- Carries an accelerometer's sensing cage, closes its dust-tight can, and fixes both in a satellite.
- Datum: the proof ball's centre; z along the housing, mm.
- Cage with its ball, 2.4 kg, at up to 10 g: feet at z 40 on a 50 × 50 square; M4 screws on one diagonal, 4 mm dowels, 6 deep, on the other.
- Can: bore 92, M95 × 1.5 mouth ending at z 62, O-ring 88 × 2.
- Sealed feedthrough M16 × 1 on the axis, seated at z 52.
- Hanger: 100 bore, 20 thick, centred at z 72, with a 4 mm dowel on top.
- Cable socket M12 × 1 on top, 18 mm seat; must stay put when the covers come off.
- Three circuit boards on M3 spacers, 72 mm circle.
- Board cover: M95 × 1.5, 12 long.
- One a year.

Everything here must share one axis, so I turn it from a single 6061-T6 blank in two chuckings. The dowel holes and the socket's seat follow on the mill.

The middle is a collar 100 mm across and 42 mm long, from z 62 to 104. That length takes the 20 mm hanger and the 18 mm socket seat side by side. The board cover can then unscrew while hanger, cage and cable stay where they are.

A threaded spigot 12 mm long stands at each end, one for the can and one for the board cover. Ahead of the can's thread a 91.9 mm land guides the bore. Its groove leaves 1.6 mm for the 2 mm O-ring, a squeeze of 20 %.

The web is 12 mm thick, enough for the feedthrough's thread. Behind it a 56 mm bore gives the leads room, and the wall round it is thick enough for the cage's screws and the boards' M3 threads.

The part in FreeCAD (millimetres):

```python
"""Bulkhead. Carries the cage and shuts the can; the boards stand on its other side. A dowel in its collar sets the ball's place and axes in the satellite.
The front hanger clamps only this collar, and the boards' cables leave by a socket in it."""

import FreeCAD as App
import Part
from FreeCAD import Vector
from math import cos, radians, sin

PITCH = {2.5: 0.45, 3: 0.5, 4: 0.7, 5: 0.8, 6: 1, 8: 1.25, 12: 1.75}
CAGE_BOLTS, CAGE_FEET, DOWEL_D, DOWEL_L = [(25, 25), (-25, -25)], [(-25, 25), (25, -25)], 4, 6
CAN_D = 100
CAN_BORE = 92
CAN_THREAD = 95
BULKHEAD_Z, COLLAR_Z, COLLAR_L, SPIGOT_L = 40, 62, 42, 12
SERVO_SCREW_R = 36
OUTLET_Z = 93
OUTLET_THREAD = 12
OUTLET_SPOT_D = 18
OUTLET_STUD = 8
DOWEL_Z = 72
UP, DOWN, INWARD = Vector(0, 0, 1), Vector(0, 0, -1), Vector(0, -1, 0)


def polar(r, angle):
    return r * cos(radians(angle)), r * sin(radians(angle))


def circle_of(r, count, start=0):
    return [polar(r, start + 360 * i / count) for i in range(count)]


def holes(shape, points, way, d, depth):
    """Drills from the points along way; each cutter starts 1 outside the face."""
    return shape.cut([Part.makeCylinder(d / 2, depth + 1, p - way, way) for p in points])


def tapped(shape, points, way, d, depth):
    """Blind tapped holes: the thread, and the core hole three pitches deeper."""
    shape = holes(shape, points, way, d, depth)
    return holes(shape, points, way, d - PITCH[d], depth + 3 * PITCH[d])


def turned(*profile):
    """Revolves a half section of (radius, z) points about Z."""
    points = [Vector(r, 0, z) for r, z in profile]
    section = Part.Face(Part.makePolygon(points + points[:1]))
    return section.revolve(Vector(0, 0, 0), Vector(0, 0, 1), 360)


def stud(d, pitch, shoulder, tip):
    """Half section of an outside thread, from the shoulder over the relief to the chamfered tip."""
    way, root = (1 if tip > shoulder else -1), d / 2 - 0.75 * pitch
    relief = shoulder + way * max(2 * pitch, 1.5)
    return [(root, shoulder), (root, relief), (d / 2, relief), (d / 2, tip - way * 0.75 * pitch), (root, tip)]


def level(points, z):
    return [Vector(x, y, z) for x, y in points]


BULKHEAD_FRONT = COLLAR_Z + COLLAR_L + SPIGOT_L
FEEDTHROUGH_Z = BULKHEAD_Z + 12
SEAL_Z = BULKHEAD_Z + 4.5


def dowel_holes(shape, points, way):
    """Reamed blind holes, drilled 1 deeper."""
    shape = holes(shape, points, way, DOWEL_D, DOWEL_L + 0.5)
    return holes(shape, points, way, DOWEL_D - 0.1, DOWEL_L + 1.5)


COLLAR_TOP = Vector(0, CAN_D / 2, DOWEL_Z)
OUTLET = Vector(0, CAN_D / 2 - 1, OUTLET_Z)
BULKHEAD_BORE_R = 28

land, collar_end = CAN_BORE / 2 - 0.05, COLLAR_Z + COLLAR_L
part = turned(
    (8, BULKHEAD_Z), (land - 1, BULKHEAD_Z), (land, BULKHEAD_Z + 2),
    (land, SEAL_Z - 1.4), (land - 1.55, SEAL_Z - 1.4), (land - 1.55, SEAL_Z + 1.4), (land, SEAL_Z + 1.4), (land, COLLAR_Z - SPIGOT_L),
    *stud(CAN_THREAD, 1.5, COLLAR_Z, COLLAR_Z - SPIGOT_L)[::-1], (CAN_D / 2, COLLAR_Z), (CAN_D / 2, collar_end),
    *stud(CAN_THREAD, 1.5, collar_end, BULKHEAD_FRONT), (BULKHEAD_BORE_R, BULKHEAD_FRONT), (BULKHEAD_BORE_R, FEEDTHROUGH_Z), (8, FEEDTHROUGH_Z),
)
part = tapped(part, level(CAGE_BOLTS, BULKHEAD_Z), UP, 4, 12)
part = tapped(part, level(circle_of(SERVO_SCREW_R, 3, 90), BULKHEAD_FRONT), DOWN, 3, 8)
part = dowel_holes(part, level(CAGE_FEET, BULKHEAD_Z), UP)
part = dowel_holes(part, [COLLAR_TOP], INWARD)
part = holes(part, [OUTLET - INWARD], INWARD, OUTLET_SPOT_D, 1)
part = holes(part, [OUTLET], INWARD, OUTLET_THREAD, OUTLET_STUD + 2)
part = holes(part, [OUTLET], INWARD, OUTLET_THREAD - 1, CAN_D / 2 - BULKHEAD_BORE_R + 2)

result = part
Part.show(result)
```
